The right sole of a shuffling toy robot carries its running gear, 100,000 a year. Measure from the floor below the front ankle pin's middle. Two 3 mm ankle pins lie 39 mm up, the second 16 mm behind the first, each through a hub 11.4 mm wide; the ankles' play can tilt the sole and lower its edge by 1.3 mm. Two rollers, 11.4 mm wide with 12 mm tyres, run on 2 mm axles 6 mm up: one 42 mm behind and 4 mm outward, one 41 mm ahead and 11.5 mm outward. Each has a pawl on a 2 mm pin, 9.5 mm ahead of its axle and 3.5 mm above. The foot's cover has screw bosses of 5.4 mm at (ahead, outward, up) 6, −15, 12; 6, 15, 12; and 32, −6.5, 21 mm. They take 2.6 mm screws with 4.9 mm heads. The cover's rim lies 4 mm up; its outline, about 110 mm long and 58 mm wide, is toed out 15°. All pins are knurled under their heads.

I build everything on one plate, so that a single moulding sets all the distances. It is 1.5 mm of ABS, 2.5 mm above the floor. When the ankle's play lowers its edge by 1.3 mm, it still doesn't drag.

Pairs of cheeks, 2 mm thick and 12 mm apart at their tops, hold the pins. Their draft brings them closer lower down, which leaves about 0.2 mm beside each hub and roller. Their bores are 0.02 mm under the pins, which press in, and the knurls bite into the outer cheek. The bores run crosswise, so the mould needs side pins; bores open at the top would avoid these, but a child's pull would lift the leg out.

The ankle's cheeks reach 43 mm above the floor, so a web joins them, and a rib ties them to the rear roller's cheeks. Another rib, 1.4 mm thick, joins the ankle's outer cheek to the front roller's inner one. These barely miss each other sideways, so it overlaps the first by 0.8 mm and the second by 0.6 mm; 1.2 mm further outward, it would miss the roller's cheek by 0.6 mm and hold it only through the plate. It reaches just far enough ahead to meet that cheek's sloping end at its full height. The plate has a window of 11.7 by 12.4 mm under each roller, which leaves the roller 0.15 mm a side. Three tubes take the screws from below.

The model, in CadQuery:

```python
"""Right sole. It is drawn as the left one, at +x, and mirrored. The origin is the floor at the robot's middle, z is up and -y ahead;
the right sole's front ankle pin has its middle at x = -43.5, y = -6, and outward is -x."""

import math
import cadquery as cq

RIB_DRAFT = 0.6
PRESS = 0.02
CLEAR_D = 2.9
WELL_D, TUBE_D, WELL_FLOOR, SPIGOT = 5.6, 8.2, 1.8, 1
LEG_Y = -6
ANKLE_Z = 39
ANKLE_X = 43.5
LINK_BEHIND = 16
ANKLE_PIN_D = 3
AXLE_D = 2
FOOT_X, TOE_OUT, BALL_Y = 45.6, 15, -27
SOLE = (2.5, 4)  # play and spring of hip and ankle tilt the sole 2.3 degrees, which lowers its edge 1.3
FOOT = [(SOLE[1], 26.8, 34, 75.5), (9, 26.5, 33, 75.2), (17, 25.9, 29.3, 73.5), (25, 24.5, 21.5, 68.5), (31, 21, 12.5, 60), (34.5, 14, 4.5, 48)]
FOOT_FULLNESS, HEEL_SKEW = (2.3, 2.55), 11.5
BUMPER = [(SOLE[1], 29.2, 30, 45), (9, 29, 29.4, 44.8), (14, 28.5, 27, 44.5), (19, 27.5, 22, 44)]
BUMPER_END = -13
DECK_Z = 22.5
CHEEK_IN = 6
CHEEK_OUT = 8
TYRE_D = 12
ROLLERS = [(47.5, 36), (55, -47)]
PAWL_AT = (-9.5, 3.5)
FOOT_SCREWS = [(28.5, -12, 12), (58.5, -12, 12), (37, -38, 21)]

LINK_Y = LEG_Y + LINK_BEHIND
ROOT = sum(SOLE) / 2


def drafted_box(x0, x1, y0, y1, end, true_at):
    """A box from the root up to end. It narrows upward by the draft, and has its given size at true_at."""
    slope = math.tan(math.radians(RIB_DRAFT))
    low, high = (2 * (true_at - at) * slope for at in (ROOT, end))
    return (
        cq.Workplane("XY", origin=((x0 + x1) / 2, (y0 + y1) / 2, ROOT))
        .rect(x1 - x0 + low, y1 - y0 + low)
        .workplane(offset=end - ROOT)
        .rect(x1 - x0 + high, y1 - y0 + high)
        .loft(ruled=True)
    )


def arch(x, y, z, half, depth, fullness, skew=0.0):
    """Half a section, from x + half round to x - half. Fullness 2 is an ellipse; its crown lies skew to the side."""
    fine = []
    for k in range(201):
        t = k * math.pi / 200
        r = math.sin(t) ** (2 / fullness) if 0 < k < 200 else 0
        across = math.copysign(abs(math.cos(t)) ** (2 / fullness), math.cos(t))
        fine.append(cq.Vector(x + half * across + skew * r ** 4, y + depth * r, z))
    run = [0]
    for a, b in zip(fine, fine[1:]):
        run.append(run[-1] + (b - a).Length)
    points = [fine[0]]
    for k in range(1, 12):
        s = run[-1] * k / 12
        i = sum(r <= s for r in run) - 1
        points.append(fine[i] + (fine[i + 1] - fine[i]) * ((s - run[i]) / (run[i + 1] - run[i])))
    points.append(fine[-1])
    ways = [cq.Vector(0, math.copysign(run[-1] / 12, way * depth), 0) for way in (1, -1)]
    return cq.Edge.makeSpline(points, tangents=ways, parameters=list(range(13)), scale=False)


def tread(row, fullness, skew=0):
    wire = cq.Wire.assembleEdges([
        arch(0, BALL_Y, SOLE[0], row[1] - 0.7, 0.7 - row[2], fullness[0]),
        arch(0, BALL_Y, SOLE[0], row[1] - 0.7, row[3] - 0.7, fullness[1], skew=skew),
    ])
    return cq.Workplane(obj=cq.Solid.extrudeLinear(wire, [], cq.Vector(0, 0, SOLE[1] - SOLE[0])))


def bumper_limit(by):
    top = BUMPER[-1][0] + by - 0.3
    return (
        cq.Workplane("YZ", origin=(-40, 0, 0))
        .polyline([(-80, -5), (BUMPER_END + 3 + by, -5), (BUMPER_END - 8 + by, top), (-80, top)])
        .close()
        .extrude(80)
    )


def cheeks(x, profile):
    """Two upright plates beside x, with a profile of (y, z, corner radius)."""
    top = max(p[1] for p in profile)
    block = cq.Workplane("YZ", origin=(x - 12, 0, 0)).polyline([p[:2] for p in profile]).close().extrude(24)
    for y, z, radius in [p for p in profile if len(p) == 3]:
        block = block.edges(cq.selectors.NearestToPointSelector((x, y, z))).fillet(radius)
    return [
        block.intersect(drafted_box(*sorted((x + way * CHEEK_IN, x + way * CHEEK_OUT)), -80, 40, top + 1, top))
        for way in (1, -1)
    ]


def turned(profile, at):
    """A profile of (radius, depth below the origin) revolved about the vertical."""
    return (
        cq.Workplane("XZ", origin=at)
        .polyline([(r, -depth) for r, depth in profile])
        .close()
        .revolve(360, (0, 0, 0), (0, 1, 0))
    )


def screw_tube(at, reach=22):
    """The tube in which a screw's head sits, and its hollow. Its socket takes the tip of the other half's boss."""
    wider = reach * math.tan(math.radians(RIB_DRAFT))
    tube = [(0, -SPIGOT), (TUBE_D / 2, -SPIGOT), (TUBE_D / 2 + wider, reach), (0, reach)]
    well = [
        (0, -2), (WELL_D / 2, -2), (WELL_D / 2, 0), (CLEAR_D / 2, 0),
        (CLEAR_D / 2, WELL_FLOOR), (WELL_D / 2, WELL_FLOOR), (WELL_D / 2 + wider, reach + 2), (0, reach + 2),
    ]
    return turned(tube, at), turned(well, at)


def sole_bores():
    """(diameter, x, y, z) of the knurled pins: two at the ankle, and an axle and a pawl's pivot for each roller."""
    ankle = [(ANKLE_PIN_D, ANKLE_X, y, ANKLE_Z) for y in (LEG_Y, LINK_Y)]
    return ankle + [(AXLE_D, x, y + dy, TYRE_D / 2 + dz) for x, y in ROLLERS for dy, dz in ((0, 0), PAWL_AT)]


def make_left_sole():
    (rear_x, rear_y), (front_x, front_y) = ROLLERS

    sole = (
        tread(FOOT[0], FOOT_FULLNESS, HEEL_SKEW)
        .union(tread(BUMPER[0], (2.8, 3)).intersect(bumper_limit(-0.7)))
        .rotate((0, 0, 0), (0, 0, 1), TOE_OUT)
        .translate((FOOT_X, LEG_Y, 0))
    )

    ankle = [(LEG_Y - 7, ROOT), (LINK_Y + 6, ROOT), (LINK_Y + 3.9, DECK_Z), (LINK_Y + 3.7, ANKLE_Z + 4, 4), (LEG_Y - 4.2, ANKLE_Z + 4, 4)]
    heel = [(LINK_Y + 4.4, ROOT), (rear_y + 3.4, ROOT), (rear_y + 2.9, 10, 2.5), (rear_y - 10, 13.4, 6), (LINK_Y + 4.6, 13.6)]
    toe = [(front_y - 13, ROOT), (front_y + 8, ROOT), (front_y + 3, 10.5, 3), (front_y - 12.4, 13, 2.5)]

    for cheek in cheeks(ANKLE_X, ankle) + cheeks(rear_x, heel):
        sole = sole.union(cheek)
    # ties the heel's cheeks to the ankle's
    sole = sole.union(drafted_box(ANKLE_X - 7, rear_x + 7, LINK_Y + 4.2, LINK_Y + 5.8, 13, 13))
    for cheek in cheeks(front_x, toe):
        sole = sole.union(cheek)
    # rib from the toe's inner cheek to the ankle's outer one; it overlaps both
    rib = (
        cq.Workplane("XY")
        .box(1.4, (LEG_Y - 5) - (front_y + 5.4), SOLE[1] + 2.9 - ROOT, centered=False)
        .translate((ANKLE_X + 5, front_y + 5.4, ROOT))
    )
    sole = sole.union(rib)
    # web between the ankle's cheeks
    sole = sole.union(drafted_box(ANKLE_X - 7, ANKLE_X + 7, LEG_Y - 4, LEG_Y - 2.4, 30, 30))

    above_root = cq.Workplane("XY", origin=(0, 0, ROOT)).rect(250, 250).extrude(40)
    mounts = [screw_tube(at) for at in FOOT_SCREWS]
    for tube, _ in mounts:
        sole = sole.union(tube.intersect(above_root))
    for _, well in mounts:
        sole = sole.cut(well)

    for d, x, y, z in sole_bores():
        pin = cq.Workplane("YZ", origin=(x - CHEEK_OUT - 1, y, z)).circle((d - PRESS) / 2).extrude(2 * (CHEEK_OUT + 1))
        sole = sole.cut(pin)

    for x, y in ROLLERS:
        opening = cq.Workplane("XY", origin=(x, y, 0)).rect(2 * 5.85, 2 * 6.2).extrude(SOLE[1] + 0.01).edges("|Z").fillet(2.5)
        sole = sole.cut(opening)
    return sole


def make_right_sole():
    return make_left_sole().mirror("YZ")


result = make_right_sole()
```
